- Holds a robot's main cable bundle on the base axis, just below the joint where it starts to twist by ±170°.
- Datum: the base axis, at the underside of a cast ledge. The ledge begins 63 mm in front of the axis and is 34 mm wide. It has two tapped M3 holes, opening downwards, 68 mm in front and 11 mm to each side.
- The bundle is 22 mm thick. It is gripped by a slit rubber grommet with a groove 26 mm across, which can be had for 2 or 3 mm sheet.
- A motor's side stands 35 mm behind the axis.
- Allow for a pull of 50 N in any direction, changing with each move.
- Fitted from below with a straight driver.
- Dry, closed space; 2,000 a year.

The ledge is level and the grommet's eye must be level too, so a flat strip does the job without a bend. It is laser cut from S235 and zinc plated.

The pull acts 68 mm from the screws. In 3 mm sheet, 36 mm wide less two 3.4 mm holes, 50 N × 68 mm gives 78 MPa, and the eye gives way by about 0.3 mm. In 2 mm sheet it would be 175 MPa and about 1 mm. With a load that changes at every move I take 3 mm.

The 36 mm width leaves 5 mm of metal beside the 26 mm eye. The end round the eye is rounded by 17 mm and stops 18 mm behind the axis, 17 mm short of the motor. The other end runs 6 mm past the screws.

The part in CadQuery (millimetres):

```python
"""Base cable hanger, drawn upside down: z = 0 lies against the ledge and z points down. The origin is on the base axis, x forward."""

import cadquery as cq

CLEARANCE = {3: 3.4, 4: 4.5, 5: 5.5, 6: 6.6}
BRACKET_WIDTH = 36
BRACKET_EYE = 26
BRACKET_HOLES = (11, 10)
HANGER_REACH = {1: 68, 4: 36}
HANGER_SHEET = 3

half, end = BRACKET_WIDTH / 2, HANGER_REACH[1] + 6

result = (
    cq.Workplane("XY")
    .center((end - half) / 2, 0)
    .rect(end + half, BRACKET_WIDTH)
    .extrude(HANGER_SHEET)
    .edges("|Z and <X")
    .fillet(half - 1)
    .edges("|Z and >X")
    .fillet(4)
    .faces(">Z")
    .workplane(origin=(0, 0, 0))
    .hole(BRACKET_EYE)
    .faces(">Z")
    .workplane(origin=(0, 0, 0))
    .pushPoints([(HANGER_REACH[1], side * BRACKET_HOLES[0]) for side in (-1, 1)])
    .hole(CLEARANCE[3])
)
```
